This link joins a robot arm's shoulder and elbow, to one side of both.

- Axes parallel, 650 mm apart; the elbow reducer's face 10 mm further inboard.
- Shoulder reducer: 118 mm pilot, nine M10 on a 92 circle, 8 mm pin at 29 radius. Elbow: 98 mm pilot, nine M8 on 74, pin at 24. Both have three groups of three, 28° apart, one group and the pin pointing away from the other joint.
- Meet shoulder buffers, whose tips lie 48 mm either side of a point 97 below the axis, at 97° forward and 72° back.
- Meet two 46 mm round elbow buffers, 90 from the elbow's axis, 17° above a line through it parallel to the forearm, front and back, at 87° down and 77° up from square to the arm.
- Protect a 28 mm conduit; clips within reach.
- Take 6 mm zero pins, with the arm upright: 78 behind and 41 above the shoulder's axis, and 84 below the elbow's. Drain grease from both reducers; take an earth screw.
- Loads, reversing: 1,029 N m shoulder bending, 500 N m twist; 37 kN from a shoulder buffer in a crash.
- Light; 300 a year.

Twist decides the section. Two thirds of the way up, a closed box of about 80 × 120 mm with 10 mm walls sees 500,000 / (2 × 7,630 × 10) = 3.3 MPa. Left open on one side, it would see about 56 MPa, well over the fatigue limit of cast A356 in shear, about 35 MPa. So the arm is closed from hub to hub.

A356, sand cast round one core and heat-treated, gives that hollow shape at low weight. Both hubs are bored in one set-up, which keeps the axes parallel.

The hubs are 144 and 116 mm across. Front and back walls grow from 10 to about 20 mm toward them, where the hollow ends and bending enters the screws. The conduit goes in by an arch in each sloping end. Two round 66 mm hand holes give access to its clips; round holes disturb the box least.

Cast lugs beside the hubs meet the buffers; stress there and at the hole rims is to be tested.

CAD program (CadQuery, mm):

```python
"""Upper arm, upright. The origin is on the shoulder's axis, 78 inboard of its reducer's face; x points inboard, -y forward and z to the elbow. J2 is the shoulder, J3 the elbow."""

import math
import cadquery as cq

draft_angle = 1.2
stock = 3  # machining stock on castings
lead_in = 0.8
pitches = {4: 0.7, 6: 1}
tap_drills = {4: 3.3, 6: 5}


def polar(radius, angle):
    return radius * math.cos(math.radians(angle)), radius * math.sin(math.radians(angle))


def corners(wide, high, x=0, y=0):
    return [(x + i * wide / 2, y + j * high / 2) for i, j in ((-1, -1), (1, -1), (1, 1), (-1, 1))]


def threes(circle, apart, middle, z):
    """Three groups of three screws around (0, z), the first group about the angle middle."""
    points = [polar(circle / 2, middle + 120 * k + apart * j) for k in range(3) for j in (-1, 0, 1)]
    return [(y, z + up) for y, up in points]


def rect(x0, x1, y0, y1, r=0):
    """An outline is a chain of circles (x, y, r), anticlockwise, joined by tangents."""
    return [(x0 + r, y0 + r, r), (x1 - r, y0 + r, r), (x1 - r, y1 - r, r), (x0 + r, y1 - r, r)]


def bends_of(outline):
    """Start, middle and end of the arc at each circle of an outline."""
    normals = [math.atan2(b[1] - a[1], b[0] - a[0]) - math.acos((a[2] - b[2]) / math.dist(a[:2], b[:2])) for a, b in zip(outline, outline[1:] + outline[:1])]
    arcs = []
    for k, (x, y, r) in enumerate(outline):
        sweep = (normals[k] - normals[k - 1]) % math.tau
        arcs.append([(x + r * math.cos(normals[k - 1] + sweep * t), y + r * math.sin(normals[k - 1] + sweep * t)) for t in (0, 0.5, 1)])
    return arcs


def sketch(outline, plane="YZ", offset=0):
    arcs = bends_of(outline)
    drawn = cq.Workplane(plane).workplane(offset=offset).moveTo(*arcs[-1][2])
    for start, middle, end in arcs:
        drawn = drawn.lineTo(*start)
        if math.dist(start, middle) > 1e-6:
            drawn = drawn.threePointArc(middle, end)
    return drawn.close()


def prism(outline, z0, z1, plane="YZ"):
    return sketch(outline, plane, z0).extrude(z1 - z0)


def section(u0, u1, half, r):
    """A link's section, u0 to u1 wide on the parting, which leans in to both sides of it."""
    up = half - r
    lean = r + up * math.tan(math.radians(1.5))
    return [(u1, 0, 0), (u1 - lean, up, r), (u0 + lean, up, r), (u0, 0, 0), (u0 + lean, -up, r), (u1 - lean, -up, r)]


def lofted(rows):
    return cq.Workplane(obj=cq.Solid.makeLoft([sketch(section(*row), "XY", z).val() for z, *row in rows]))


def drill(x, into, points, d, depth, mouth=None):
    """Drilled holes at points (y, z), from x inward along x (into = 1 or -1); the mouth is a wider (diameter, depth)."""
    wide, long = mouth or (d, depth)
    step = [(long, wide / 2), (long, d / 2)] if mouth else []
    tip = d / 2 / math.tan(math.radians(70))
    hole = (
        cq.Workplane(cq.Plane((x, 0, 0), (into, 0, 0), (0, 0, 1)))
        .polyline([(-1, 0), (-1, wide / 2), *step, (depth, d / 2), (depth + tip, 0)])
        .close()
        .revolve(360, (0, 0), (1, 0))
        .val()
    )
    return cq.Workplane().newObject([hole.moved(cq.Location((0, y, z))) for y, z in points])


def tapped(x, size, depth, points):
    return drill(x, 1, points, tap_drills[size], depth + 2.5 * pitches[size], (size, depth))


def seat(x, z, d, depth):
    """A bore for a reducer's output, with a lead-in."""
    return (
        cq.Workplane("XY", origin=(x, 0, z))
        .polyline([(1, 0), (1, d / 2 + lead_in), (0, d / 2 + lead_in), (-lead_in, d / 2), (-depth, d / 2), (-depth, 0)])
        .close()
        .revolve(360, (0, 0), (1, 0))
    )


arm_long = 650
j2_gauge = (78, 41)  # a pin of 6 goes through the arm's rear lug into the turret at the J2 zero
arm_rows = [(0, -166, -76, 62, 12), (110, -166, -75, 73, 12), (220, -165, -75, 72, 12), (330, -164, -79, 66, 11), (440, -163, -83, 60, 10), (550, -162, -85, 57, 10), (655, -161, -86, 54, 10)]
arm_wall, arm_outer_walls, arm_cheeks = 10, (10, 10, 10, 10, 10, 15, 24), (26, 17, 11, 10, 11, 16, 26)  # row by row, the outer wall thickens toward the top hub, and the front and back ones toward both hubs
low_hub, top_hub = (144, -72, -120), (116, -63, -108)  # diameter, inner x, outer x
low_crown, top_crown = [(144, -90, 20), (112, -122, 6)], [(116, -95, 4), (76, -110, 0)]  # their outer edges: diameter, x, radius
arm_cover_x, arm_window_d = (-162.5, -161), 66  # a round hand hole over each clip
low_mouth = [(-46, -8, 10), (46, -8, 10), (43, 24, 10), (8, 68, 36), (-8, 68, 36), (-43, 24, 10)]
top_mouth = [(-4, 604, 30), (4, 604, 30), (39, 640, 6), (39, 658, 6), (-39, 658, 6), (-39, 640, 6)]
clip_seat_x, clip_z, clip_reach = -112, (210, 390), 25  # far from the joints, so that the conduit flexes on a large radius
j3_gauge_r = 84  # a pin of 6 goes through the elbow's lug into the arm's at the J3 zero


def scoop(part, outline, lean):
    """Cuts a slope whose two halves fall away from the parting."""
    wire = cq.Workplane("XZ").polyline(outline).close().val()
    across, along = polar(100, lean)
    for side in (-1, 1):
        part = part.cut(cq.Workplane(obj=cq.Solid.extrudeLinear(wire, [], cq.Vector(along, side * across, 0))))
    return part


def hub(size, crown, z):
    """A hub that lies in the parting and is pulled along y: its ends get their draft."""
    d, inner, outer = size
    points = [(inner + 6, 0), (inner + 6, d / 2), *[(x, wide / 2) for wide, x, r in crown], (outer - 2, 0)]
    profile = cq.Sketch().polygon(points + points[:1])
    for wide, x, r in crown:
        if r:
            profile = profile.vertices(cq.selectors.NearestToPointSelector((x, wide / 2, 0))).fillet(r).reset()
    x0, x1 = outer - 1, inner + 4
    fall = d * math.tan(math.radians(draft_angle))
    roof = (
        cq.Workplane("XY")
        .polyline([(x0, 0), (x0 + fall, -d), (x1 - fall, -d), (x1, 0), (x1 - fall, d), (x0 + fall, d)])
        .close()
        .extrude(1000, both=True)
    )
    return cq.Workplane("XY", origin=(0, 0, z)).placeSketch(profile).revolve(360, (0, 0), (1, 0)).intersect(roof)


# blank
blank = lofted(arm_rows)
blank = scoop(blank, [(-220, -10), (-112, -10), (-192, 150), (-220, 150)], 9)
blank = scoop(blank, [(-220, 565), (-195, 565), (-95, 665), (-220, 665)], 6)
blank = blank.union(hub(low_hub, low_crown, 0)).union(hub(top_hub, top_crown, arm_long))

# lugs that meet the J2 buffer
front_lug = sketch(rect(-96, -67.5, 58, 104, 4), "XZ").extrude(104, taper=draft_angle).faces("<Y").edges().fillet(1)
rear_lug = sketch(rect(-96, -67.5, 14, 72, 4), "XZ").extrude(-114, taper=draft_angle).faces(">Y").edges().fillet(1)

# J3 stop and zero lug
stop = rect(-90, top_hub[1] + 2, arm_long - 98, arm_long - 69, 2)
stop_lug = (
    sketch(stop, "XZ")
    .extrude(8, taper=draft_angle)
    .union(sketch(stop, "XZ").extrude(-22, taper=draft_angle))
    .faces("<Y or >Y")
    .edges()
    .fillet(1)
)
blank = blank.union(front_lug).union(rear_lug).union(stop_lug)

# core
core = lofted([(z, x0 + outer, x1 - arm_wall, half - cheek, r) for (z, x0, x1, half, r), outer, cheek in zip(arm_rows, arm_outer_walls, arm_cheeks)])
core = core.intersect(prism([(-60, 130, 0), (-60, 470, 0), (-116, 596, 8), (-180, 550, 0), (-180, 165, 0), (-124, 70, 6)], -90, 90, "XZ"))  # the inner wall ramps up to each hub
for mouth, floor in ((low_mouth, low_hub[2]), (top_mouth, top_hub[2])):
    core = core.union(prism(mouth, -200, floor + 1))
for z in clip_z:
    core = core.union(cq.Workplane("YZ", origin=(-200, 0, z)).circle(arm_window_d / 2).extrude(60))
    core = core.cut(prism(rect(-31.5, 31.5, z - 8, z + 8, 7.5), clip_seat_x - stock, -70))  # rib under the conduit clip and the earth screw

part = blank.cut(core)

# shoulder and elbow faces, and the seats of the reducers' outputs
part = part.cut(prism(rect(-108, 118, -75, 106), low_hub[1], low_hub[1] + 3 * stock))
part = part.cut(prism(rect(-60, 60, arm_long - 100, arm_long + 60), top_hub[1], top_hub[1] + 3 * stock))
part = part.cut(seat(low_hub[1], 0, 118, 6))
part = part.cut(seat(top_hub[1], arm_long, 98, 5))

# output screws, M10 and M8, with counterbores for their seal washers
part = part.cut(drill(-124, 1, threes(92, 28, -90, 0), 11, 47, (20.5, 18)))
part = part.cut(drill(-112.4, 1, threes(74, 28, 90, arm_long), 9, 45.4, (16.5, 18)))

# grease drains, M8x1
part = part.cut(drill(low_hub[2], 1, [(0, 0)], 7, 54, (8, 12)))
part = part.cut(drill(top_hub[2], 1, [(0, arm_long)], 7, 51, (8, 12)))

# dowels
part = part.cut(drill(low_hub[1] - 6, -1, [(0, -29)], 8, 9))
part = part.cut(drill(top_hub[1] - 5, -1, [(0, arm_long + 24)], 8, 9))

# gauge holes
part = part.cut(drill(low_hub[1], -1, [j2_gauge], 6, 25))
part = part.cut(drill(top_hub[1], -1, [(0, arm_long - j3_gauge_r)], 6, 10))

# cover seats and screws, clip seats and screws
for x, z in zip(arm_cover_x, clip_z):
    part = part.cut(prism(rect(-43, 43, z - 43, z + 43, 11), x - 3 * stock, x))
    part = part.cut(tapped(x, 4, arm_wall + 2.2 * pitches[4], corners(68, 68, 0, z)))
    part = part.cut(prism(rect(-32, 32, z - 9, z + 9, 8.5), clip_seat_x - 5, clip_seat_x))
    part = part.cut(tapped(clip_seat_x, 6, 9 + 1.6 * pitches[6], [(clip_reach, z)]))

# earth screw
part = part.cut(tapped(clip_seat_x, 4, 8.5 + 1.6 * pitches[4], [(-clip_reach, clip_z[0])]))

result = part
```
